- Lower deck of a forearm drive pack: it carries five gearmotors below and the feet of five lead screws above. Five a year, used indoors.
- Datum: plate axis and top face. Drives stand at 18, 90, 162, 234 and 306 degrees; in each, x is radial and y runs anticlockwise.
- Lead screw at x = 16, in a 3 x 7 x 3 ball bearing let in from above.
- Guide rod, 3 mm, at (20.5, -7), entering 2.6 mm from above.
- Motor at x = 28.5: pilot 7 x 1.6 mm, two M2 threads 5 mm either side along x, shaft 3 mm, reaching 11.9 mm from the motor's face. Its gear needs 6.5 mm of shaft above the plate.
- Five M4 column studs pass through on a 35 mm radius, midway between drives.
- A 12.7 mm column foot passes through the centre.
- Cables pass at (-34, 0) from the plate's axis, in a grommet for a 6 mm hole and 1.5 mm panel, laid in from the side with plugs on.
- Motor torque 56 mN m. The cover's bore is 87 mm.

The gears mesh only if screw and motor stay 12.5 mm apart, so one plate holds both. I mill it from 6061-T6, 80 mm across and 5 mm thick. That thickness leaves 11.9 - 5 = 6.9 mm of motor shaft for the gear.

The bearing seats open upward and are 3.2 mm deep for a 3 mm bearing, so each bearing can be bonded where its screw settles. The motor pilots sit in 1.8 mm recesses underneath. The motor screws are countersunk from above, which keeps their heads out of the gears' way.

Rod holes are reamed to 3.02 mm and stay blind. The column holes are 4.3 mm and the centre hole is 13 mm. Round the cable hole a 10 mm recess from below thins the plate to the grommet's 1.5 mm. A 4 mm mouth opens that hole to the rim, so the cables go in sideways.

The part in build123d (millimetres):

```python
"""Motor plate. z = 0 is its underside; the top face, the brief's datum, is at z = 5."""

import math
from collections import namedtuple
from build123d import *

Bore = namedtuple("Bore", "at along d depth kind through sink", defaults=("drill", False, 0))
UP = (Align.CENTER, Align.CENTER, Align.MIN)
PLUS_Z = (0, 0, 1)
MINUS_Z = (0, 0, -1)
PITCH = {2: 0.4, 2.5: 0.45, 3: 0.5, 4: 0.7, 5.5: 0.5, 9: 0.5}
EDGE = 0.3  # lead-in chamfer
BOND = 0.02
REAMED, REAMER_ROOM = 0.2, 0.6  # what a reamer takes, and how far the drill goes beyond it


def polar(r, angle):
    return r * math.cos(math.radians(angle)), r * math.sin(math.radians(angle))


SCREW_BEARING = (3, 7, 3)
MODULE = 0.5
DECK_D = 80
MOTOR_PLATE_T = 5
COLUMN_R = 35
DRIVE_STEP = 72
DRIVE_ANGLES = {"index": 234, "middle": 162, "ring": 306, "little": 90, "thumb": 18}  # degrees, by the digit that each drive bends
COLUMNS = [polar(COLUMN_R, a + DRIVE_STEP / 2) for a in DRIVE_ANGLES.values()]
MOTOR_TEETH = 29
SCREW_TEETH = 21
SCREW_R = 16
ROD_AT = (20.5, -7)
ROD_D = 3
ROD_SEAT = 2.6
MOTOR_R = SCREW_R + MODULE * (MOTOR_TEETH + SCREW_TEETH) / 2
MOTOR_PILOT = (7, 1.6)
MOTOR_HOLES = 10
SWITCH_FOOT = 13
LOOM_AT, LOOM_MOUTH, GROMMET_RECESS = (-34, 0), 4, 10
GROMMET_HOLE = 6
GROMMET_T = 1.5
DRIVES = {name: Rot(0, 0, angle) for name, angle in DRIVE_ANGLES.items()}


def point(frame, x=0, y=0, z=0):
    return tuple((frame * Pos(x, y, z)).position)


def facing(at, direction):
    return Plane(at, z_dir=direction).location


def half_section(*corners):
    """A turned piece's outline, as (radius, z)."""
    with BuildSketch(Plane.XZ) as section:
        Polygon(*corners, align=None)
    return section.sketch


def plain_shaft(d, z0, z1):
    return [(0, z0), (d / 2 - EDGE, z0), (d / 2, z0 + EDGE), (d / 2, z1 - EDGE), (d / 2 - EDGE, z1), (0, z1)]


def boss(at, along, d, length, mode=Mode.ADD):
    with Locations(facing(at, along)):
        Cylinder(d / 2, length, align=UP, mode=mode)


def drill(bores):
    for b in bores:
        boss(b.at, b.along, b.d, b.depth, Mode.SUBTRACT)
        if b.kind == "tap" and not b.through:
            boss(b.at, b.along, b.d - PITCH[b.d], b.depth + 2 * PITCH[b.d], Mode.SUBTRACT)
        if b.kind == "ream" and not b.through:
            r, deep = round(b.d - REAMED, 1) / 2, b.depth + REAMER_ROOM
            add(facing(b.at, b.along) * Solid.revolve(half_section((0, 0), (r, 0), (r, deep), (0, deep + 0.6 * r)).face(), 360, Axis.Z), mode=Mode.SUBTRACT)
        if b.sink:
            with Locations(facing(b.at, b.along)):
                Cone(b.sink / 2, b.d / 2, (b.sink - b.d) / 2, align=UP, mode=Mode.SUBTRACT)


def each_drive(*bores):
    return [b._replace(at=point(drive, *b.at)) for b in bores for drive in DRIVES.values()]


def deck(d, thickness):
    return half_section(*plain_shaft(d, 0, thickness))


def grommet_seat(thickness):
    return [Bore((*LOOM_AT, 0), PLUS_Z, GROMMET_HOLE, thickness, through=True), Bore((*LOOM_AT, 0), PLUS_Z, GROMMET_RECESS, thickness - GROMMET_T, "flat")]


def loom_mouth():
    """Opens the grommet's hole to the rim: the cables are laid in with their plugs on."""
    with BuildSketch() as mouth:
        with Locations((-DECK_D / 2, 0)):
            SlotCenterToCenter(DECK_D + 2 * LOOM_AT[0], LOOM_MOUTH)
    return mouth.sketch


MOTOR_PLATE_TOP = [
    *each_drive(Bore((SCREW_R, 0, MOTOR_PLATE_T), MINUS_Z, SCREW_BEARING[1] + BOND, SCREW_BEARING[2] + 0.2, "seat", sink=7.6),  # this bearing is bonded where it settles
                Bore((SCREW_R, 0, MOTOR_PLATE_T), MINUS_Z, 5, MOTOR_PLATE_T, through=True),
                Bore((*ROD_AT, MOTOR_PLATE_T), MINUS_Z, ROD_D + BOND, ROD_SEAT, "ream", sink=3.6),
                Bore((MOTOR_R, 0, MOTOR_PLATE_T), MINUS_Z, 3.6, MOTOR_PLATE_T, through=True),
                *[Bore((MOTOR_R + side * MOTOR_HOLES / 2, 0, MOTOR_PLATE_T), MINUS_Z, 2.2, MOTOR_PLATE_T, through=True, sink=4.5) for side in (-1, 1)]),
    *[Bore((x, y, MOTOR_PLATE_T), MINUS_Z, 4.3, MOTOR_PLATE_T, through=True) for x, y in COLUMNS],
    Bore((0, 0, MOTOR_PLATE_T), MINUS_Z, SWITCH_FOOT, MOTOR_PLATE_T, through=True)]
MOTOR_PLATE_UNDER = [*each_drive(Bore((MOTOR_R, 0, 0), PLUS_Z, MOTOR_PILOT[0] + BOND, MOTOR_PILOT[1] + 0.2, "seat", sink=7.6)), *grommet_seat(MOTOR_PLATE_T)]

with BuildPart() as plate:
    revolve(deck(DECK_D, MOTOR_PLATE_T), Axis.Z)
    drill([*MOTOR_PLATE_TOP, *MOTOR_PLATE_UNDER])
    extrude(loom_mouth(), MOTOR_PLATE_T, mode=Mode.SUBTRACT)

result = plate.part
```
